This pinion turns a machine's column by walking round a fixed gear.

Heights count from the underside of the gear's teeth.
- Gear: module 2.5, 90 teeth, 20°, from 0 to 15; centre distance 135.
- Gearhead above: its keyed shaft, 14 in diameter, ends at 16 with an M4 thread, and has a 17 mm shoulder at 48.
- Two 6005 bearings (25 × 47 × 12) from 20.5 to 44.5 are to take the tooth force. Their housing ends at 18, with a 43 mm opening.
- A guard's floor lies at −6.5.
- Column torque: 50 N m rated, 150 peak. The pinion turns at 25 rpm.

Dust and some paint mist get in. We build 120 a year.

The centre distance gives 2 × 135 / 2.5 − 90 = 18 teeth, just enough to avoid undercut at 20°. At 150 N m the tooth force is 150 / 0.1125 = 1,333 N, which bends the teeth with about 115 MPa. Plain C45 bears that.

The teeth are 18 wide, from −1 to 17. They overlap the gear at both sides and stop 1 mm under the bearing housing.

Above them a 29 mm shoulder meets the lower bearing, and a 25 mm journal fills both. The hub is slimmer than the tooth roots, 38.75 mm, so the hob runs out freely. Journal and bore are finished in one chucking, and the teeth are hobbed on that bore, so all three run true.

The shaft ends inside the pinion. A counterbore, 21 wide and 14 deep, therefore takes a washer and an M4 screw, which draw the hub against the gearhead's shoulder and stay clear of the guard.

CAD program (CadQuery, mm):

```python
"""Swivel pinion."""

import math
import cadquery as cq

KEYS = {8: (3, 1.4), 10: (3, 1.4), 14: (5, 2.3), 19: (6, 2.8), 20: (6, 2.8)}  # DIN 6885, by shaft: width, depth in the hub
MODULE = 2.5
PINION_TEETH = 18
PINION_W = 18
PINION_L = 49
BACKLASH = 0.1
PINION_JOURNAL = 21.5
PINION_SEAT = (21, 14)


def polar(r, angle):
    return (r * math.cos(math.radians(angle)), r * math.sin(math.radians(angle)))


def keyed_bore(body, d, length):
    width, depth = KEYS[d]
    body = body.faces(">Z").workplane().hole(d)
    body = body.faces(">Z").edges().chamfer(0.5)
    keyway = cq.Workplane("XY").box(d / 2 + depth, width, length, centered=(False, True, False))
    return body.cut(keyway)


def gear_section(teeth):
    """Involute teeth of 20 degrees, the first on +x."""
    pitch = MODULE * teeth / 2
    base, root, tip = pitch * math.cos(math.radians(20)), pitch - 1.25 * MODULE, pitch + MODULE
    involute = lambda r: math.tan(math.acos(min(base / r, 1))) - math.acos(min(base / r, 1))
    half = lambda r: math.degrees((math.pi * MODULE / 2 - BACKLASH) / (2 * pitch) + involute(pitch) - involute(r))
    radii = [base + (tip - base) * f for f in (0, 0.15, 0.4, 0.7, 1)]
    section = cq.Workplane("XY").moveTo(*polar(root, -half(root)))
    for k in range(teeth):
        mid = 360 * k / teeth
        rising = [polar(r, mid - half(r)) for r in radii]
        falling = [polar(r, mid + half(r)) for r in reversed(radii)]
        if k > 0:
            section = section.lineTo(*polar(root, mid - half(root)))
        section = (
            section.lineTo(*rising[0])
            .spline(rising[1:], includeCurrent=True)
            .lineTo(*falling[0])
            .spline(falling[1:], includeCurrent=True)
            .lineTo(*polar(root, mid + half(root)))
        )
    return section.close()


def make_swivel_pinion():
    """Its hub runs in two bearings of its own, which take the tooth force off the gearhead's shaft.

    Here z counts upward from the underside of the pinion's teeth, which lies at -1 in the brief's heights.
    """
    body = (
        gear_section(PINION_TEETH).extrude(PINION_W)
        .faces(">Z").workplane().circle(14.5).extrude(PINION_JOURNAL - PINION_W)
        .faces(">Z").workplane().circle(12.505).extrude(PINION_L - PINION_JOURNAL)
    )
    body = keyed_bore(body, 14, PINION_L)
    seat = cq.Workplane("XY").circle(PINION_SEAT[0] / 2).extrude(PINION_SEAT[1])
    return body.cut(seat)


result = make_swivel_pinion()
```
